A 16 mm landing-gear tube runs level beneath a drone's hub plate, and its axis must lie 11 mm below the plate. Your part sits between the two. A tapped lower clamp half closes from below and ends 0.5 mm under the axis.

Datum is the tube's axis. The plate and the lower half have M3 screw positions 11.5 mm to each side of it. The screws come down through the plate. The tube is straight for 26 mm each way along its length.

If the machine lands on one leg alone, the tube presses up on this part with 880 N. It must not dent the tube, or let it slide. Spray reaches it. Make 600 a year.

The part packs out the gap under the plate and grips the upper half of the tube. A milled 6061 block suits it, with one outline and two drilled holes, anodised against spray.

The block is 10 mm long. With the 16 mm bore it spreads 880 N over 160 mm², or 5.5 MPa, which won't dent the tube. Its top is flat, 11 mm above the axis, so 3 mm of metal lies over the tube.

The lower face stops 0.5 mm above the axis. With the lower half's 0.5 mm that leaves a 1 mm gap, so the screws squeeze the tube before the halves can touch.

The block is 30 mm wide. The 3.4 mm holes at 11.5 mm then have 1.8 mm of metal on both sides, toward the bore and toward the edge. They are plain clearance holes, because the thread is in the lower half.

CAD program (CadQuery, mm):

```python
"""Hoop saddle."""

import cadquery as cq

CLEAR = {3: 3.4, 4: 4.5, 5: 5.5}
DOWEL_SEAT_D = 2.97
CLAMP_T = 10
CLAMP_GAP = 0.5
LEG_D = 16
HOOP_DROP = 11
HOOP_CLAMP_W = 30
HOOP_CLAMP_Y = 11.5
SIDES = (-1, 1)
bore = LEG_D
width = HOOP_CLAMP_W
height = HOOP_DROP
screw_y = HOOP_CLAMP_Y
hole = CLEAR[3]
dowel = False

saddle = (
    cq.Workplane("XY", origin=(0, 0, CLAMP_GAP))
    .box(CLAMP_T, width, height - CLAMP_GAP, centered=(True, True, False))
    .edges("|X and >Z")
    .fillet(1)
    .cut(cq.Workplane("YZ").circle(bore / 2).extrude(CLAMP_T / 2, both=True))
    .faces(">Z")
    .workplane(origin=(0, 0, 0))
    .pushPoints([(0, s * screw_y) for s in SIDES])
    .hole(hole)
)
if dowel:
    saddle = saddle.faces(">Z").workplane(origin=(0, 0, 0)).hole(DOWEL_SEAT_D)

result = saddle
```
